This part carries a track sprocket on its drive shaft and passes on up to 250 N·m. Measure outward from the face of the shaft's outer bearing, against which the part is clamped. The shaft is 28 mm in diameter and ends at 87 mm; its key is 8 mm wide, stands 3 mm proud and runs from 4 to 84 mm. A 42 mm washer and an end bolt do the clamping. A seal lip for 40 mm runs between 4 and 11 mm, and the bearing housing, 71 mm across, ends at 12 mm. The sprocket is a 15 mm plate seated at 29.5 mm, with a 48 mm bore and four 11 mm holes on a 70 mm circle. Mud and water reach everything outside the seal. Make 300 a year.

The key settles the length. At 250 N·m its flank carries 17.9 kN over 3 x 72 mm, or 83 MPa, which C45 takes. The hub therefore covers the whole key and ends at 89 mm, 2 mm beyond the shaft, so the washer clamps the hub and not the shaft end.

It is turned from C45 bar, and the 8 mm keyway is broached right through the 28 mm bore. The inner end is a 40 mm boss that serves as the seal's running surface, with a 1.5 mm chamfer to lead it into the lip. Plain C45 wouldn't last there: it has about 200 HB, and a lip that runs in mud wants 55 HRC, or it soon wears a groove and lets water into the bearing. The boss is therefore induction-hardened to 55 HRC, 1 mm deep, and then ground without lead to 40 h11 and Ra 0.2 to 0.8. The hardening comes before the broaching, since the keyway's corners leave only 2.2 mm of wall there.

A 90 mm flange, 13 mm thick, backs the sprocket and starts 4.5 mm clear of the housing. Four M10 threads in it carry 1.8 kN each. A 47.7 mm pilot centres the plate, and a taper brings the nose down to the washer's 42 mm. Zinc plating guards against rust everywhere but on the ground boss, which is masked and greased.

The model, in CadQuery:

```python
"""Sprocket hub. z points outward; the bearing's face, from which the brief measures, lies at z = 68."""

import cadquery as cq

HULL_X = 220
TRACK_X = 325
SPROCKET_T = 15
SPROCKET_PCD = 70
DRIVE_BEARING = (30, 62, 16)
DRIVE_SEAL = (40, 62, 7)
BEARING_AT = (0, 52)
SHAFT_OUT_D = 28
HUB_START, HUB_END, HUB_FLANGE, HUB_FLANGE_T, HUB_PILOT = BEARING_AT[1] + DRIVE_BEARING[2], 157, 90, 13, 48
KEY = (8, 7, 80)
END_WASHER = (42, 8)
SPROCKET_AT = TRACK_X - HULL_X - SPROCKET_T / 2
LEAD_IN = 0.8

HUB_KEYWAY = SHAFT_OUT_D / 2 + 3.3

# The boss is induction-hardened to 55 HRC before the keyway is broached, then ground to h11 for the seal's lip and masked from the zinc
boss, pilot, nose, step = DRIVE_SEAL[0] / 2, HUB_PILOT / 2 - 0.15, END_WASHER[0] / 2, SPROCKET_AT + SPROCKET_T
bore, rim, flange_back = SHAFT_OUT_D / 2, HUB_FLANGE / 2, SPROCKET_AT - HUB_FLANGE_T

# Half section as (radius, z), chamfers included
section = [
    (bore, HUB_START + LEAD_IN),
    (bore + LEAD_IN, HUB_START),
    (boss - 1.5, HUB_START),
    (boss, HUB_START + 1.5),
    (boss, flange_back - 2),
    (boss + 2, flange_back),
    (rim - LEAD_IN, flange_back),
    (rim, flange_back + LEAD_IN),
    (rim, SPROCKET_AT - LEAD_IN),
    (rim - LEAD_IN, SPROCKET_AT),
    (pilot, SPROCKET_AT),
    (pilot, step),
    (nose, step + 5),
    (nose, HUB_END - LEAD_IN),
    (nose - LEAD_IN, HUB_END),
    (bore + LEAD_IN, HUB_END),
    (bore, HUB_END - LEAD_IN),
]

keyway = cq.Workplane("XY").box(HUB_KEYWAY, KEY[0], HUB_END, centered=(False, True, False))
bolt_holes = cq.Workplane("XY").polarArray(SPROCKET_PCD / 2, 45, 360, 4).circle(10 / 2).extrude(HUB_END)

hub = (
    cq.Workplane("XZ")
    .polyline(section)
    .close()
    .revolve(360, (0, 0, 0), (0, 1, 0))
    .cut(keyway)
    .cut(bolt_holes)
)

result = hub
```
